Between a motor and the tuning shaft of a capacitor, two flexible links, 12.3 mm apart along the axis, must pass 0.5 N m without backlash while the shafts run up to 0.15 mm out of line; this part is one link, needed 6,000 times a year. On one face it meets a hub along a strip 7 mm wide, with M2.5 screws 13 mm either side of the axis, and on the other face two round seats of 6.3 mm, with M2.5 screws also at 13 mm but turned by 90°. It flexes once a turn for at least 600,000 turns, at up to 600 rpm in clean, dry air, inside a 38 mm bore.

The link must be stiff in twist and soft in bending, which a thin flat ring is. It is 33 mm outside and 19 mm inside, with four 2.7 mm holes on a 26 mm circle, fixed in turn to one side and the other.

Torque pulls along the band between neighbouring screws. If only the two pulling bands work, each carries 500 / (2 x 9.2) = 27 N. At a hole 4.3 x 0.3 mm of steel is left, so the pull alone gives 21 MPa there. Halfway between the screws the pull runs 13 - 9.2 = 3.8 mm inside the middle of the curved band, and so bends it in its plane too: 27 / (7 x 0.3) + 6 x 27 x 3.8 / (0.3 x 7²) = 13 + 42 = 55 MPa, roughly. That is still little for spring steel.

Bending sets the thickness. An offset of 0.15 mm over 12.3 mm tilts the ring by 0.16 mm at the screws. With about 10.3 mm free between seats that gives 3 x 190,000 x 0.3 x 0.16 / 10.3² = 260 MPa. Hard-rolled 301 spring steel bears this at every turn; 0.6 mm sheet would double it.

The ring is laser cut, which needs no die, and tumbled, because burrs would start cracks.

CAD program (build123d, mm):

```python
"""Disc."""

from math import cos, radians, sin
from build123d import *

EAR_R = 13
DISC_D, DISC_BORE, DISC_T = 33, 19, 0.3
CLEAR = {2.5: 2.7, 3: 3.4, 4: 4.5, 5: 5.5}
UP = (Align.CENTER, Align.CENTER, Align.MIN)
CUT = Mode.SUBTRACT


def rod(d, low, high, mode=Mode.ADD):
    """A round along z, at each current location of the part being built."""
    with Locations((0, 0, low)):
        Cylinder(d / 2, high - low, align=UP, mode=mode)


def bore(d, low, high):
    rod(d, low, high, CUT)


def bolt_circle(d, count, start=0):
    return [(d / 2 * cos(radians(a)), d / 2 * sin(radians(a))) for a in range(start, 360, 360 // count)]


def ring(inside, outside, height):
    with BuildPart() as p:
        rod(outside, 0, height)
        bore(inside, 0, height)
    return p.part


with BuildPart() as p:
    add(ring(DISC_BORE, DISC_D, DISC_T))
    with Locations(*bolt_circle(2 * EAR_R, 4)):
        bore(CLEAR[2.5], 0, DISC_T)

result = p.part
```
